Pilots change the battery of this indoor quadcopter between races, by hand and in a hurry. This part holds the battery under the frame.

Axes in mm: x from the centreline, y toward the tail, z from the floor.

- Battery: 25 wide, 8.5 thick, 41.5 long, 16 g. Home position: underside z 18.6, front end y -12, where the frame stops it. It enters from the tail.
- Foam on the frame presses it down. A landing shock of 10 g adds 1.6 N.
- The frame's mounting face is at z 24.8. It has pilot holes for 1.4 screws at (±10.2, -17.5), through holes at (±15.35, 11.6), and pins 1 across and 1 long at (±15.35, 15.4).
- Propeller blades sweep below z 10.2.
- The battery warms up in flight and needs air.
- Weight counts: the whole craft is 68 g.
- 50,000 a year.

A thin channel open to the tail does the job. I mould it in PA6, tough enough for 0.8 mm walls and floor, which keep it light.

The channel is 26 mm wide, 0.5 mm clear on each side of the battery. For hurried hands the mouth is opened up: the floor drops 0.55 mm over its last 2.2 mm, and the walls flare by up to 0.3 mm each. The floor ends at y 20.5 while the battery ends at y 29.5, so 9 mm stand out to grip.

Two openings of 17 x 7.5 mm in the floor give air. In front, the floor is cut back to a tongue under the battery's nose.

At the front screws, bosses 5.2 mm high stand inside the channel's line, ahead of the battery, each tied to its wall by a rib. At the rear the holes lie outside the walls, so 0.8 mm lugs reach out to them and to the pins. A tapering rib under each lug carries it back to the wall.

The part in FreeCAD (millimetres):

```python
"""Battery tray."""

import math
import FreeCAD as App
import Part
from FreeCAD import Vector

DRAFT = 1
BORE_DRAFT = 0.6
INSIDE_R = 0.4
CLEAR = 1.6
BOSS_D = 3.1
DOWEL_HOLE = 1.2
PLATE_Z = 24.8
COLUMN = (15.35, 11.6)
TRAY_BOSS = (10.2, -17.5)
TRAY_BOSS_Z = 19.6
SIDE_DOWEL = (COLUMN[0], 15.4)  # the frame's pin
CELL_W = 25
CELL_Z = 18.6
TRAY_Z, TRAY_WALL, TRAY_IN = 17.8, 0.8, CELL_W / 2 + 0.5
TRAY_FRONT, TRAY_REAR, TRAY_RAKE = -21, 20.5, 4
TRAY_FLOOR_Y, TRAY_RIB = -8.5, 0.8
TRAY_RAMP, TRAY_FLARE = (2.2, 0.55), (6, 0.35)  # the mouth's lead-in on floor and walls: length, depth
SIDE_RIB_Y, SIDE_RIB_Z, SIDE_RIB_OUT = 13.7, 19.4, 1.6
TRAY_VENT, TRAY_VENT_Y = (17, 7.5), (0, 12)
TRAY_TONGUE = [(4.3, -13), (7, TRAY_FLOOR_Y)]


def tan(degrees):
    return math.tan(math.radians(degrees))


def both_sides(half):
    """A whole outline from its left half."""
    return [*half, *((-x, y) for x, y in reversed(half))]


def mirrored(solid):
    """The same solid on the other side."""
    return Part.makeCompound([solid]).mirror(Vector(0, 0, 0), Vector(1, 0, 0)).Solids[0]


def outline(points):
    """A flat face from its corners."""
    return Part.Face(Part.makePolygon([*points, points[0]]))


def drafted(x0, x1, y0, y1, start, end, draft=DRAFT):
    """A block from start to end along z; it narrows by the draft, or widens if that is negative."""
    by = abs(end - start) * tan(draft)
    low, high = (0, by) if start < end else (by, 0)
    # a wedge tapers along y, so it is made lying down
    wedge = Part.makeWedge(
        x0 + low, min(start, end), -y1 + low, -y1 + high, x0 + high,
        x1 - low, max(start, end), -y0 - low, -y0 - high, x1 - high,
    )
    return wedge.rotated(Vector(0, 0, 0), Vector(1, 0, 0), 90)


def pocket(x0, x1, y0, y1, mouth, floor):
    """The room of a drafted pocket, with rounded corners and a rounded floor."""
    room = drafted(x0, x1, y0, y1, floor, mouth, -DRAFT)
    return room.makeFillet(INSIDE_R, [e for e in room.Edges if abs(e.CenterOfMass.z - mouth) > INSIDE_R])


def block(x0, x1, y0, y1, z0, z1):
    return Part.makeBox(x1 - x0, y1 - y0, z1 - z0, Vector(x0, y0, z0))


def upright(shape):
    """The edges that run along z."""
    return [e for e in shape.Edges if e.BoundBox.ZLength > 0.1]


def pin(d, start, end, draft=BORE_DRAFT):
    """A round boss or core pin on the z axis, d across at start, narrowing toward end."""
    height = abs(end - start)
    tip = d / 2 - height * tan(draft)
    return Part.makeCone(d / 2, tip, height, Vector(0, 0, start), Vector(0, 0, math.copysign(1, end - start)))


def across(profile, half):
    """A side view extruded to both sides."""
    return outline([Vector(-half, y, z) for y, z in profile]).extrude(Vector(2 * half, 0, 0))


def flared_wall():
    """The room that the left wall's flare adds at the mouth."""
    flare, wider = TRAY_FLARE
    x, y = TRAY_IN - 0.05, TRAY_REAR + TRAY_RAKE - flare
    along = Vector(wider + 0.05, flare + 1, 0)
    lean = (PLATE_Z - CELL_Z) * tan(DRAFT) * along.Length / along.y
    profile = [(TRAY_IN - 1, CELL_Z), (x, CELL_Z), (x + lean, PLATE_Z), (TRAY_IN - 1, PLATE_Z)]
    return outline([Vector(px, y, pz) for px, pz in profile]).extrude(along)


def tray_room():
    """The parts of the cell's channel, with a ramp and flared walls at its mouth."""
    (ramp, drop), end = TRAY_RAMP, TRAY_REAR + TRAY_RAKE
    flare = flared_wall()
    return [
        pocket(-TRAY_IN, TRAY_IN, TRAY_FRONT - 1, end + 1, PLATE_Z, CELL_Z),
        drafted(-TRAY_IN, TRAY_IN, TRAY_FRONT - 1, TRAY_FLOOR_Y, CELL_Z, PLATE_Z, -DRAFT),
        across([(TRAY_REAR - ramp, CELL_Z), (TRAY_REAR, CELL_Z - drop), (end + 1, CELL_Z - drop), (end + 1, CELL_Z)], TRAY_IN - INSIDE_R),
        flare,
        mirrored(flare),
    ]


def tray_rib(start, end, draft):
    """From the left boss to the wall."""
    x, y = TRAY_BOSS
    return drafted(x + CLEAR / 2 + 0.3, TRAY_IN + 0.3, y - TRAY_RIB / 2, y + TRAY_RIB / 2, start, end, draft)


def side_rib():
    """The tapering rib on the left wall, under the lug."""
    x, top = TRAY_IN + TRAY_WALL, PLATE_Z - TRAY_WALL
    rib = drafted(x - 0.3, x + 2 * SIDE_RIB_OUT, SIDE_RIB_Y - TRAY_RIB / 2, SIDE_RIB_Y + TRAY_RIB / 2, top, SIDE_RIB_Z, BORE_DRAFT)
    taper = [(x - 1, SIDE_RIB_Z), (x, SIDE_RIB_Z), (x + SIDE_RIB_OUT, top), (x - 1, top)]
    keep = outline([Vector(px, SIDE_RIB_Y - TRAY_RIB, pz) for px, pz in taper]).extrude(Vector(0, 2 * TRAY_RIB, 0))
    return rib.common(keep)


def make_battery_tray():
    half = TRAY_IN + TRAY_WALL
    tray = across([(TRAY_FRONT + 0.15, TRAY_Z), (TRAY_REAR, TRAY_Z), (TRAY_REAR + TRAY_RAKE, PLATE_Z), (TRAY_FRONT, PLATE_Z)], half + 1)
    tray = tray.common(drafted(-half, half, 2 * TRAY_FRONT, 2 * TRAY_REAR, TRAY_Z, PLATE_Z, -DRAFT))
    for room in tray_room():
        tray = tray.cut(room)

    # the floor ends short of the walls, in a tongue under the cell's nose
    opening = block(-TRAY_IN, TRAY_IN, TRAY_FRONT - 1, TRAY_FLOOR_Y, TRAY_Z, CELL_Z)
    tongue = outline([Vector(x, y, TRAY_Z) for x, y in both_sides(TRAY_TONGUE)]).extrude(Vector(0, 0, CELL_Z - TRAY_Z))
    tray = tray.cut(opening.cut(tongue))
    length, width = TRAY_VENT
    for y in TRAY_VENT_Y:
        vent = block(-length / 2, length / 2, y - width / 2, y + width / 2, TRAY_Z, CELL_Z)
        tray = tray.cut(vent.makeFillet(2, upright(vent)))
    tray = tray.removeSplitter()

    # bosses in front and lugs behind
    boss = pin(BOSS_D + 0.2, TRAY_BOSS_Z, PLATE_Z).cut(pin(CLEAR + 0.1, PLATE_Z, TRAY_BOSS_Z))
    boss = boss.translated(Vector(*TRAY_BOSS, 0))
    under = PLATE_Z - TRAY_WALL
    lug = block(half - 0.3, COLUMN[0] + 1.5, COLUMN[1] - 1.8, SIDE_DOWEL[1] + 1.4, under, PLATE_Z)
    lug = lug.makeFillet(1.2, [e for e in upright(lug) if e.CenterOfMass.x > COLUMN[0]])
    lug = lug.cut(Part.makeCylinder(CLEAR / 2, TRAY_WALL, Vector(*COLUMN, under)))
    lug = lug.cut(Part.makeCylinder(DOWEL_HOLE / 2, TRAY_WALL, Vector(*SIDE_DOWEL, under)))
    pieces = [boss, tray_rib(TRAY_BOSS_Z, PLATE_Z, BORE_DRAFT), lug, side_rib()]
    return tray.fuse(pieces + [mirrored(piece) for piece in pieces]).removeSplitter()


result = make_battery_tray()
Part.show(result)
```
